The front of a vertical slide unit, 279 mm long, needs a fixed cover over its screw and rail, while the slide reaches round the cover on both sides to carry a tool plate. The slide leaves a channel 84 mm wide and 10 mm deep, through which the cover must run with no contact, even when someone leans a hand on it with 30 N at mid-length. Only the plates that close the unit's two ends can support it; glue may drip on it, and 300 are made yearly.

The cover is a beam held only at its ends, and its deflection has to stay inside a small gap. A constant section 279 mm long suits an extrusion in 6063-T6, sawn and tapped at both ends.

The section is 82 x 7 mm, which leaves 1 mm at each side, 1 mm behind and 2 mm in front. It has a 3 mm face with an 8 mm wide rib along each edge. The ribs stiffen it and give each end two M3 threads.

The second moment is about 890 mm⁴, so 30 N at the middle bends it 30 x 279³/(48 x 69,000 x 890) = 0.22 mm. A flat 3 mm strip of the same width would bend 1.07 mm and have no room for M3 threads in its ends.

CAD program (CadQuery, mm):

```python
"""Z cover."""

import math
import cadquery as cq

UP, DOWN = 1, -1
PITCH = {3: 0.5}
CORE = {3: 2.5}


def span(width, middle=0):
    return middle - width / 2, middle + width / 2


def size(ends):
    return ends[1] - ends[0]


def mid(ends):
    return (ends[0] + ends[1]) / 2


Z_BODY_Z = (293, 572)
Z_COVER_W, Z_COVER_Y, Z_COVER_T, Z_COVER_EDGE = 82, (296, 303), 3, 8
LID_T = 3
LID_CEILING = 581
Z_END_SEATS = ((DOWN, Z_BODY_Z[0], LID_T, 10), (UP, Z_BODY_Z[1], LID_CEILING + LID_T - Z_BODY_Z[1], 20))
SCREW_D, SCREW_Y = 3, 300


def rounded_bar(width, ys, r):
    return (
        cq.Workplane("XY", origin=(0, mid(ys), Z_BODY_Z[0]))
        .rect(width, size(ys))
        .extrude(size(Z_BODY_Z))
        .edges("|Z")
        .fillet(r)
    )


def bores(d, z, way, depth):
    return (
        cq.Workplane("XY", origin=(0, SCREW_Y, z))
        .pushPoints([(x, 0) for x in span(Z_COVER_W - Z_COVER_EDGE)])
        .circle(d / 2)
        .extrude(way * depth)
    )


cover = rounded_bar(Z_COVER_W, Z_COVER_Y, 1).cut(
    rounded_bar(Z_COVER_W - 2 * Z_COVER_EDGE, (Z_COVER_Y[0] + Z_COVER_T, Z_COVER_Y[1] + 3), 2)
)

# Tapped holes: blind and 1.5 pitches past the tip.
for way, z, grip, length in Z_END_SEATS:
    depth = math.ceil(2 * (length - grip) + 3 * PITCH[SCREW_D]) / 2
    core_depth = depth + math.ceil(4 * PITCH[SCREW_D]) / 2
    cover = cover.cut(bores(SCREW_D, z, -way, depth))
    cover = cover.cut(bores(CORE[SCREW_D], z, -way, core_depth))

result = cover
```
